At each open edge of a vehicle's roller deck a bar rises to keep the load aboard. It moves 40 mm, out of a trough.

Datum: the rollers' tops and the lane's middle. The trough is 40 wide and its edges lie 15 below datum. Raised, the bar must stand at least 25 above datum with its lower edge still inside the trough; lowered, it must let a load pass. Walls stand 313 either side of the middle, and a finger needs 25 there. An 8 mm buffer will cover the bar's inner face.

Two guide rods of 15.9 diameter, at ±230, come from below with M6 threads in their tops. In the middle, an actuator of 60 N takes an M6 screw from above. All three stand 4 outward of the trough's middle.

A 250 kg load may arrive at 0.2 m/s. Everything must go together without binding. 50 a year.

Height first: from 30 above the rollers to 5 below the trough's edge makes 50 mm, and lowered, the top lies 10 under the load. The thickness is what the trough allows: 40 less the 8 mm buffer and 3.5 mm of air each side leaves 25 mm. At 570 long, the ends stay 28 from the walls.

In aluminium 6061 this weighs 1.9 kg, or 19 N against the actuator's 60. Steel would weigh about 55 N and leave almost nothing.

The load brings 5 J. If the buffer gives 5 mm, the mean force is 1,000 N; between the rods that is 115 N m and about 22 MPa.

The rods stand 30 deep in 16.2 mm sockets, and their screws pass 6.6 holes. That play lets the rods find their bushes before the screws are tightened. The heads are sunk, so nothing catches a load, and a 3 mm chamfer on the outer upper edge leads in a low one.

Flat bar is sawn off, then seats, sockets and chamfer are milled.

The part in OpenSCAD (millimetres):

```openscad
// Stop bar. Its screws and rods have play in their holes, and are tightened with the rods in their bushes.
//
// z = 0 is its lower edge, 20 below the rollers' tops when raised; y = 0 is the lane's middle, and +x points outward, off the deck.

$fn = 96;
eps = 0.01;

CLEAR_6 = 6.6;  // ISO 273 clearance hole
STOP_T = 25;
STOP_H = 50;
STOP_L = 570;
STOP_LEAD_IN = 3;
STOP_SEAT = 11;
STOP_SINK = 6.5;
STOP_SOCKET = 30;
STOP_SOCKET_D = 16.2;
STOP_ROD_Y = 230;

rods = [[0, -STOP_ROD_Y], [0, STOP_ROD_Y]];
screws = concat([[0, 0]], rods);

module hole(d, z0, z1, spots) {
    for (p = spots)
        translate([p[0], p[1], z0])
            cylinder(d = d, h = z1 - z0);
}

module blank() {
    rotate([90, 0, 0])
        linear_extrude(height = STOP_L, center = true)
            polygon([
                [-STOP_T / 2, 0],
                [STOP_T / 2, 0],
                [STOP_T / 2, STOP_H - STOP_LEAD_IN],
                [STOP_T / 2 - STOP_LEAD_IN, STOP_H],
                [-STOP_T / 2, STOP_H]
            ]);
}

difference() {
    blank();
    hole(CLEAR_6, -eps, STOP_H + eps, screws);
    hole(STOP_SEAT, STOP_H - STOP_SINK, STOP_H + eps, screws);
    hole(STOP_SOCKET_D, -eps, STOP_SOCKET, rods);
}
```
